A toy tank's clockwork runs between two upright plates, 17.2 mm apart. This is the plate away from the key.

Datum: x forward from mid-floor, h up from the floor's underside, in mm.
- Train shafts, 1.5 mm pivots: (-41.7, 22.5), (-34.8, 34.4), (-21.3, 37.0), (-9.0, 43.25), (-2.2, 33.4).
- Drive axle, 2.95 mm: (-42.5, 8). Spring hub journal, 5 mm: (-24, 17).
- Pillars with 2 mm rivet tails: (-5.4, 13.0), (-46, 40.3), (9, 40). The first takes 26 N here.
- Stop lever with an 8 mm eye, lying on the plate, 2 mm rivet: (17.5, 22.8).
- Spring case tabs, 3 × 0.35 mm, square to the line from the hub: (-15.3, 3.6), (-32.7, 30.4).
- Floor, 0.35 mm thick, with slots 5.4 × 1.2 mm centred at x = -38.3 and 2.7.
- Roof underside: h = 45.7.
- 100,000 a year, cheaply.

Gear centres matter most here, so all holes and the outline are punched in one stroke of a compound die. The sheet is 0.8 mm DC01 steel, tumbled and zinc-plated. Shafts run directly in it: 1.65 mm holes for the 1.5 mm pivots, 3.15 for the axle, 5.15 for the hub. Bushes would cost more than the toy allows. The loaded pillar bears with 26/(2 × 0.8) = 16 MPa.

The top edge lies at h = 43.7, which would cut through the highest pivot hole. A round boss of 4.4 mm closes the metal round it and still clears the roof by 0.25 mm. In front, the outline runs out to a nose so that the lever's whole eye has plate behind it. Two 3.5 × 0.9 mm slots take the case's tabs.

Two feet, 4.2 mm wide, go through the floor and are folded under it, so the plate needs no screws.

The model, in FreeCAD:

```python
"""Far plate, lying flat: x is forward, y is the height h, and z runs from the outer face toward the key."""

import FreeCAD as App
import Part
from FreeCAD import Vector
from math import acos, atan2, cos, degrees, dist, radians, sin


def polar(centre, r, angle):
    return centre[0] + r * cos(radians(angle)), centre[1] + r * sin(radians(angle))


def bearing(a, b):
    return degrees(atan2(b[1] - a[1], b[0] - a[0]))


def apex(a, ra, b, rb):
    """The point ra from a and rb from b, left of the line from a to b."""
    d = dist(a, b)
    return polar(a, ra, bearing(a, b) + degrees(acos((ra**2 + d**2 - rb**2) / (2 * ra * d))))


TIN = 0.35
TAB_R = 0.3
NOSE = 0.45  # a tab's corner radius over its width
FOOT_X, FOOT_W, FOOT_L = (-37.8, 3.2), 4.2, 4.3  # the motor's tabs
DRIVE = (-42.5, 8)
DRIVE_HOLE = 3.15
PLATE_T = 0.8
PLATE, PLATE_R = [(-46.5, TIN), (8, TIN), (13, 43.7), (-49.5, 43.7)], 2
PLATE_NOSE, PIVOT_BOSS = (23, 23.5), 4.4  # the far plate's room for the lever, and round the highest pivot
PILLAR_D = 3.2
TAIL_D = 2
RIVET_PLAY = 0.1
SEAT_PLAY = 0.15
ARBOR = (-24, 17)
MODULE = 0.5
MAIN_Z, GEAR_Z, GOVERNOR_Z, PINION_Z, AXLE_PINION_Z = 60, 41, 34, 14, 17
PIVOT_HOLE = 1.65
STAGE = MODULE * (GEAR_Z + PINION_Z) / 2
FIRST = apex(DRIVE, MODULE * (GEAR_Z + AXLE_PINION_Z) / 2, ARBOR, MODULE * (MAIN_Z + PINION_Z) / 2)
SECOND = polar(FIRST, STAGE, 60)
THIRD = polar(SECOND, STAGE, 11)
SPARK = polar(THIRD, STAGE, 27)
GOVERNOR = polar(SPARK, MODULE * (GOVERNOR_Z + PINION_Z) / 2, -55)
SHAFTS = [FIRST, SECOND, THIRD, SPARK, GOVERNOR]
JOURNAL_D = 5
CORE_D = 9
HUB_TURN = 213
RIBBON_T = 0.3
COIL_PITCH = 0.5
HALF_COILS = 43
TAIL_L = 13.5
COIL_R = [CORE_D / 2 + RIBBON_T / 2 + k * COIL_PITCH / 2 for k in range(HALF_COILS)]
EYE_R = PILLAR_D / 2 + RIBBON_T / 2
ANCHOR = polar(polar(ARBOR, EYE_R - COIL_R[-1], HUB_TURN), TAIL_L, HUB_TURN + 90)
PILLARS = [ANCHOR, (-46, 40.3), (9, 40)]
CASE_D = 31.7
CASE_SLOT = (3.5, 0.9)
LEVER = (17.5, 22.8)


def parallel(edge, axis):
    return abs(edge.tangentAt(edge.FirstParameter).dot(axis)) > 0.999


def tab(x, w, t, length):
    """A round-nosed tab that runs out of the plate's lower edge and is folded up toward +z."""
    outer = TAB_R + t
    bend = (TAB_R, outer)

    def point(y, z):
        return Vector(x - w / 2, y, z)

    def line(a, b):
        return Part.LineSegment(point(*a), point(*b)).toShape()

    def arc(a, r, b):
        return Part.Arc(point(*a), point(*polar(bend, r, 225)), point(*b)).toShape()

    profile = Part.Wire([
        line((TIN + t, 0), (TAB_R, 0)),
        arc((TAB_R, 0), outer, (-t, outer)),
        line((-t, outer), (-t, length)),
        line((-t, length), (0, length)),
        line((0, length), (0, outer)),
        arc((0, outer), TAB_R, (TAB_R, t)),
        line((TAB_R, t), (TIN + t, t)),
        line((TIN + t, t), (TIN + t, 0)),
    ])
    solid = Part.Face(profile).extrude(Vector(w, 0, 0))
    corners = [e for e in solid.Edges
               if parallel(e, Vector(0, 1, 0)) and e.CenterOfMass.z > length - 0.01]
    return solid.makeFillet(NOSE * w, corners)


def discs(places, d):
    return [Part.makeCylinder(d / 2, PLATE_T, Vector(x, y, 0)) for x, y in places]


# The far plate carries the pivots, the lever and the spring case
outline = [Vector(x, y, 0) for x, y in [*PLATE[:2], PLATE_NOSE, *PLATE[2:]]]
plate = Part.Face(Part.makePolygon(outline + outline[:1])).extrude(Vector(0, 0, PLATE_T))
plate = plate.makeFillet(PLATE_R, [e for e in plate.Edges if parallel(e, Vector(0, 0, 1))])
plate = plate.fuse(discs([SPARK], PIVOT_BOSS))

case_slots = []
for angle in (HUB_TURN + 90, HUB_TURN + 270):
    slot = Part.makeBox(CASE_SLOT[1], CASE_SLOT[0], PLATE_T)
    slot.translate(Vector((CASE_D + TIN) / 2 - CASE_SLOT[1] / 2, -CASE_SLOT[0] / 2, 0))
    slot.rotate(Vector(0, 0, 0), Vector(0, 0, 1), angle)
    slot.translate(Vector(*ARBOR, 0))
    case_slots.append(slot)
plate = plate.cut(case_slots)

for places, d in ((SHAFTS, PIVOT_HOLE), ([DRIVE], DRIVE_HOLE), ([ARBOR], JOURNAL_D + SEAT_PLAY),
                  (PILLARS + [LEVER], TAIL_D + RIVET_PLAY)):
    plate = plate.cut(discs(places, d))

plate = plate.fuse([tab(x, FOOT_W, PLATE_T, FOOT_L) for x in FOOT_X])

result = plate.removeSplitter()
Part.show(result)
```
